Behind a fan wheel, four steel tubes hold the motor in the air stream. The carrier joins the tubes to the motor. Its datum is the motor's rear mounting face.
- Motor: face 288 mm in diameter, four M8 threads on a 266 mm circle.
- An electronics housing 240 mm in diameter stands on the same face, inside the carrier.
- Tubes: 20 x 4 mm, cut square, one in line with each M8 thread. Each ends 181 mm from the axis and 16 mm in front of the datum, pointing inward and 30° forward.
- Loads: 22 kg of motor and wheel, 11 N m of reaction torque and 90 N of thrust toward the inlet.
- Stiffness counts, as the wheel clears a fixed ring by only 2.6 mm.
- Damp air, -25 to +40 °C.
- 4,000 a year. Any new tool must pay for itself within two years.

Four tubes arrive at a slant and the motor needs a flat face, so the carrier is a flat ring with four bent tabs. I cut it by laser from 6 mm S235 and fold it, which needs no die of its own. The steel welds to the tubes. Bare S235 would rust in the damp air, so carrier and tubes are painted together after welding.

Each tab is bent 60° forward. That sets it square to its tube, so a plain saw cut fits and can be welded all round. The flat of the tab is 48 x 36 mm and the tube lands near its middle, with at least 7 mm left for the weld on every side.

The 244 mm bore clears the housing by 2 mm all round. The outside is 308 mm, so the ring bears on the motor's face right out to its edge. Four 9 mm holes take the M8 screws in line with the tabs, and the load runs straight from screw to tube. Each tube carries 22 × 9.81 / 4 = 54 N of weight.

Fillets of 6 mm ease the corners where the tabs leave the ring, and end before the bend.

The model, in CadQuery:

```python
"""Motor carrier."""

from math import cos, hypot, radians, sin
import cadquery as cq

PLATE_T = 2
CLEAR = {3: 3.4, 4: 4.5, 5: 5.5, 6: 6.6, 8: 9}  # ISO 273 clearance holes
FOOT_T = 6
STRUT_R = 288
STRUT_LEG = 341
STRUT_BEND = 40
STRUT_ANGLE = 120
STRUT_ARM = 54
FACE_Z = 373  # the motor's mounting face
CARRIER_T, CARRIER_D, CARRIER_BORE, CARRIER_BEND, TAB_W, TAB_L = 6, 308, 244, 8, 48, 36
MOTOR_SCREW_R = 133

TAB_ANGLE = 180 - STRUT_ANGLE
TAB_REACH = (STRUT_R - STRUT_BEND) * sin(radians(TAB_ANGLE)) - STRUT_ARM - CARRIER_BEND - CARRIER_T
TAB_DROP = FACE_Z - CARRIER_BEND - (PLATE_T + FOOT_T + STRUT_LEG)
TAB_R = (TAB_REACH - TAB_DROP * cos(radians(TAB_ANGLE))) / sin(radians(TAB_ANGLE))  # the tab meets the strut's end squarely


def bend_point(radius, angle):
    return (TAB_R + radius * sin(radians(angle)), -CARRIER_BEND + radius * cos(radians(angle)))


def carrier_plate(reach):
    plate = (
        cq.Workplane("XY")
        .circle(CARRIER_D / 2)
        .extrude(CARRIER_T)
        .union(cq.Workplane("XY").rect(2 * reach, TAB_W).extrude(CARRIER_T))
        .union(cq.Workplane("XY").rect(TAB_W, 2 * reach).extrude(CARRIER_T))
    )
    return (
        plate.edges("|Z")
        .filter(lambda e: hypot(e.Center().x, e.Center().y) < CARRIER_D / 2 + 1)
        .fillet(CARRIER_T)
        .faces(">Z")
        .workplane(origin=(0, 0, CARRIER_T))
        .hole(CARRIER_BORE)
        .faces(">Z")
        .workplane(origin=(0, 0, CARRIER_T))
        .polarArray(MOTOR_SCREW_R, 0, 360, 4)
        .hole(CLEAR[8])
    )


tab = (
    cq.Workplane("XZ")
    .moveTo(TAB_R, CARRIER_T)
    .threePointArc(
        bend_point(CARRIER_BEND + CARRIER_T, TAB_ANGLE / 2),
        bend_point(CARRIER_BEND + CARRIER_T, TAB_ANGLE),
    )
    .polarLine(TAB_L, -TAB_ANGLE)
    .polarLine(CARRIER_T, -TAB_ANGLE - 90)
    .polarLine(TAB_L, 180 - TAB_ANGLE)
    .threePointArc(bend_point(CARRIER_BEND, TAB_ANGLE / 2), (TAB_R, 0))
    .close()
    .extrude(TAB_W / 2, both=True)
)

part = carrier_plate(TAB_R)
for angle in (0, 90, 180, 270):
    part = part.union(tab.rotate((0, 0, 0), (0, 0, 1), angle))

result = part
```
